Cable screens in a 24-port patch panel need a common earth surface. They are laid on a painted galvanised steel shelf, 423 mm wide, and pressed down by twelve spring clamps. I want a good contact face between screens and shelf.

Datum is the line of the clamp screws and the panel's centre. The M3 screws stand at ±16.8 and ±50.4 mm, and at the same offsets from ±140. Each clamp is 9 mm wide, front to back, and presses two screens with about 50 N each, 8 mm either side of its screw. A circuit board ends 7.5 mm in front of the line, and the cover's rear wall is 7 mm behind it. From any screen to the earth stud, at one end of the shelf, 0.1 ohm is allowed in all. 20,000 a year, indoors.

A single strip under all twelve clamps ties every screen together, so a poor contact with the shelf at one clamp is shared by the others. It is brass, tinned to keep the contact face clean.

The strip ends short of the stud, so the steel of the shelf must lead on to it, and the shelf's paint insulates. On paint, only the threads of the clamp screws would join the strip to the steel, and they can't be counted on for 0.1 ohm. So the shelf's designer is asked to mask a band of 423 x 13 mm under the strip, centred on the line of the screws, which stays bare zinc. Until the shelf is masked so, the earth path does not meet the need. The clamps press on the middle 9 mm of it, so the mask may lie up to 2 mm off to the front or rear.

The strip measures 423 x 13 x 0.3 mm. The width covers the 9 mm clamps with 2 mm to spare at each edge, and leaves 1 mm to the board and 0.5 mm to the cover. The thickness is enough electrically: end to end the strip has about 6.2e-5 ohm mm x 423 / (13 x 0.3) = 7 milliohm, a small part of the 100 allowed, even before the steel below it helps. Three contacts come on top: screen to strip, strip to zinc, and the stud clinched into the steel. Even if each had 10 milliohm, which is well above what clean metal has at 50 N, and the short way through the steel to the stud had 1, the farthest screen would have 7 + 3 x 10 + 1 = 38 milliohm to the stud.

Twelve 3.4 mm holes pass the clamp screws, which also hold the strip in place, so it needs no fixings of its own. The corners are rounded to 1 mm. It is pierced and blanked flat in one die.

CAD program (CadQuery, mm):

```python
"""Earth strip. It needs bare zinc below it: the shelf must be masked there when painted."""

import cadquery as cq

PITCH, GROUP_PITCH, PER_GROUP = 16.8, 140, 8
GROUPS = [-GROUP_PITCH, 0, GROUP_PITCH]
IN_GROUP = [(i - (PER_GROUP - 1) / 2) * PITCH for i in range(PER_GROUP)]
PORTS = [g + x for g in GROUPS for x in IN_GROUP]
CLAMPS = [x + PITCH / 2 for x in PORTS[::2]]
SHELF_W = 423
STRIP_W, STRIP_T, M3_CLEAR = 13, 0.3, 3.4

strip = (
    cq.Workplane("XY")
    .box(SHELF_W, STRIP_W, STRIP_T, centered=(True, True, False))
    .edges("|Z")
    .fillet(1)
    .faces(">Z")
    .workplane()
    .pushPoints([(x, 0) for x in CLAMPS])
    .hole(M3_CLEAR)
)

result = strip
```
